- Joins a carousel's slewing bearing and its drive to a steel drum, 940 mm outside, whose top is at level 470. Datum: the drum's axis.
- Bearing's fixed ring: 830 to 944 mm across, underside at 489, twenty M12 on a 872 circle from 9°, two 12 mm dowel holes on it at -72° and 108°.
- Gearmotor, hung from below at radius 597, -82°: pilot 70, four M8 on a 130 circle from 45°. Backlash must stay within 0.2 to 0.6 mm.
- Peak torque on the gear ring, pitch radius 528: 2.2 kN m.
- The gear ring's M12 screws, on a 994 circle every 18° from 0°, go in from below.
- M12 x 1 sensors at radius 600 and 650, -70°; earth brush M12 x 1 at 513, -69°. Pinion guard: two M6, 94 either side of the pinion, square to its radius.
- A robot is lowered through the middle: 810 clear.
- 60 a year.

Backlash decides how this plate is made. A welded frame moves by more than the few tenths allowed, so the plate is laser-cut from 20 mm S235, welded on, and only then given its fits. The bearing's land is faced 1 mm down to 489. The two dowel holes and the 70 mm gearmotor seat are cut in the same set-up, which fixes the 597 mm centre distance at the plate.

The gearmotor comes from below, which asks for two things more. Its flange bears on the tongue's underside, which stays as welded, and the teeth mesh 55 mm above it. A tilt of 0.3° toward the ring moves the pinion by 55 x tan 0.3° = 0.29 mm and the backlash by 2 x tan 20° x 0.29 = 0.21 mm, half of the allowed band. So the underside is gauged against the land, and the flange is shimmed until it is parallel to the land within 0.1 mm across its 160 mm. That leaves 55 x 0.1 / 160 = 0.034 mm at the pinion, or 0.025 mm of backlash. And the seat has a 0.5 mm lead-in at both ends, as one at the top alone would leave the pilot a sharp edge to enter by. The lower one is cut through the seat with a back-chamfering cutter, in the same set-up.

The plate is a ring of 960 mm with an 826 bore, and a tongue 270 mm wide that carries the gearmotor out to radius 685. Peak tooth force is 2,200 / 0.528 = 4.2 kN. It acts parallel to the plate, only 45 mm above its middle, so it loads the plate mostly in its stiff plane.

The tongue covers two of the gear ring's screws, so two 22 mm holes let them and their key through. Sensors, brush and guard use tapped holes in the tongue and need no brackets. The M12 threads run through the remaining 19 mm.

The model, in CadQuery:

```python
"""Bearing seat."""

import math
import cadquery as cq

LEAD = 0.5
EDGE_BREAK = 0.3  # on the open cut edges of pieces that are too large to tumble; they are dressed by hand before welding and painting


def polar(r, angle, at=(0, 0)):
    return at[0] + r * math.cos(math.radians(angle)), at[1] + r * math.sin(math.radians(angle))


def circle_of(d, count, first=0, at=(0, 0)):
    return [polar(d / 2, first + 360 * k / count, at) for k in range(count)]


PLATE = 20
FRAME_R = 470
FRAME_TOP = 470
SKIM = 1  # milled off the bearing's land after welding
SLEW_MODULE = 6
SLEW_TEETH = (23, 176)
DRIVE_ANGLE = -82
DRIVE_R = SLEW_MODULE * sum(SLEW_TEETH) / 2
DRIVE_AT = polar(DRIVE_R, DRIVE_ANGLE)
DRIVE_SPOTS = circle_of(130, 4, 45, DRIVE_AT)
SEAT_TOP = FRAME_TOP + PLATE
SLEW_LEVEL = SEAT_TOP - SKIM
SLEW_LAND_R = FRAME_R + 13
SLEW_BORE = 2 * 415 - 4
INNER_SPOTS, OUTER_SPOTS = circle_of(872, 20, 9), circle_of(994, 20)
SLEW_DOWEL, SLEW_DOWELS, DRIVE_PILOT = (12, 30), circle_of(872, 2, -72), 70
SENSOR_PLACES, BRUSH_PLACE = [(600, -70), (650, -70)], (513, -69)  # radius, angle
GUARD_SPOTS = circle_of(2 * 94, 2, DRIVE_ANGLE + 90, DRIVE_AT)

base = cq.Workplane("XY", origin=(0, 0, FRAME_TOP))
top = cq.Workplane("XY", origin=(0, 0, SEAT_TOP))
land = cq.Workplane("XY", origin=(0, 0, SLEW_LEVEL))

u0, v0, u1, v1 = 380, -110, DRIVE_R + 88, 160
tongue = (
    base.moveTo((u0 + u1) / 2, (v0 + v1) / 2)
    .rect(u1 - u0, v1 - v0)
    .extrude(PLATE)
    .edges("|Z")
    .fillet(20)
    .rotate((0, 0, 0), (0, 0, 1), DRIVE_ANGLE)
)

seat = (
    cq.Workplane("XY", origin=(0, 0, FRAME_TOP))
    .circle(FRAME_R + 10)
    .extrude(PLATE)
    .union(tongue)
    .copyWorkplane(top)
    .pushPoints([(0, 0)])
    .hole(SLEW_BORE)
    .pushPoints(OUTER_SPOTS[15:17])  # the ways for the two outer screws that stand over the tongue
    .hole(22)
    .cut(cq.Workplane("XY", origin=(0, 0, SLEW_LEVEL)).circle(SLEW_LAND_R).extrude(SKIM + 1))
)

# all rims but the land's step
seat = (
    seat.faces("|Z")
    .edges()
    .filter(lambda e: e.geomType() != "CIRCLE" or round(e.radius(), 1) != SLEW_LAND_R)
    .chamfer(EDGE_BREAK)
)

# the bearing's screws and dowels
seat = (
    seat.copyWorkplane(land)
    .pushPoints(INNER_SPOTS)
    .hole(12)
    .pushPoints(SLEW_DOWELS)
    .cskHole(SLEW_DOWEL[0], SLEW_DOWEL[0] + 2 * LEAD, 90, depth=SLEW_DOWEL[1] / 2 + 1)
)

# the gearmotor's seat, its guard, the sensors and the brush
seat = (
    seat.copyWorkplane(top)
    .pushPoints([DRIVE_AT])
    .cskHole(DRIVE_PILOT, DRIVE_PILOT + 2 * LEAD, 90)
    .pushPoints(DRIVE_SPOTS)
    .hole(9)
    .pushPoints(GUARD_SPOTS)
    .cboreHole(5, 6, 12, depth=15)
    .pushPoints([polar(*place) for place in (*SENSOR_PLACES, BRUSH_PLACE)])
    .hole(12)
)

seat = (
    seat.faces("<Z")
    .edges(cq.selectors.NearestToPointSelector((*DRIVE_AT, FRAME_TOP)))
    .chamfer(LEAD)  # the gearmotor's pilot comes from below
)

result = seat
```
